A servo motor's rear bearing must not move along the shaft, because the encoder behind it reads across a small gap. Design the piece that clamps its outer ring.

The bearing's front face is zero. The outer ring shows a flat from 29.8 to 34.4 across, with a seal just below it, and the inner ring turns inside 21.4. The housing lies 0.3 behind zero and has three M3 threads, 10 deep, evenly spaced on a 43 circle. In front, a winding with a bore of 55 begins at 2.65, and the rotor turns from 11.75. A 19.2 mm shaft passes through.

The shaft may pull forward with 98 N at about 90 °C. 20,000 are wanted each year.

A flat ring does this job, so it is blanked from 3 mm DC01 in one stroke, which keeps bore and rim concentric. The three 3.4 holes are drilled in a jig, and zinc keeps rust out of the bearing.

The bore is 29. That covers the whole flat of the outer ring and stays 3.8 clear of the turning inner ring. The seal lies below the flat, so the narrow overlap doesn't touch it.

The rim is 52, which leaves 2.8 of metal outside each hole and 1.5 to the winding's bore all round. The ring has to fit inside that bore, because its front face stands 0.35 past the winding's end.

It rests on the bearing with 0.3 still open to the housing, so the screws' pull goes into the bearing first. An M3 x 12 screw has 8.7 left for the thread, and its head ends 6 from the bearing, well short of the rotor.

The part in build123d (millimetres):

```python
"""Bearing retainer."""

from math import cos, radians, sin
from build123d import *

M2_5 = 2.5
M3 = 3
M4 = 4
CLEAR = {M2_5: 2.9, M3: 3.4, M4: 4.5}
RETAINER_CIRCLE = 43
RETAINER_ANGLES = (90, 210, 330)
RETAINER_D = 52
RETAINER_BORE = 29
RETAINER_T = 3


def polar(r, angle):
    return r * cos(radians(angle)), r * sin(radians(angle))


RETAINER_HOLES = [polar(RETAINER_CIRCLE / 2, a) for a in RETAINER_ANGLES]


def ring(outer, bore, height):
    with BuildPart() as part:
        with BuildSketch():
            Circle(outer / 2)
            Circle(bore / 2, mode=Mode.SUBTRACT)
        extrude(amount=height)
    return part.part


with BuildPart() as part:
    add(ring(RETAINER_D, RETAINER_BORE, RETAINER_T))
    with Locations(*RETAINER_HOLES):
        Hole(CLEAR[M3] / 2)

result = part.part
```
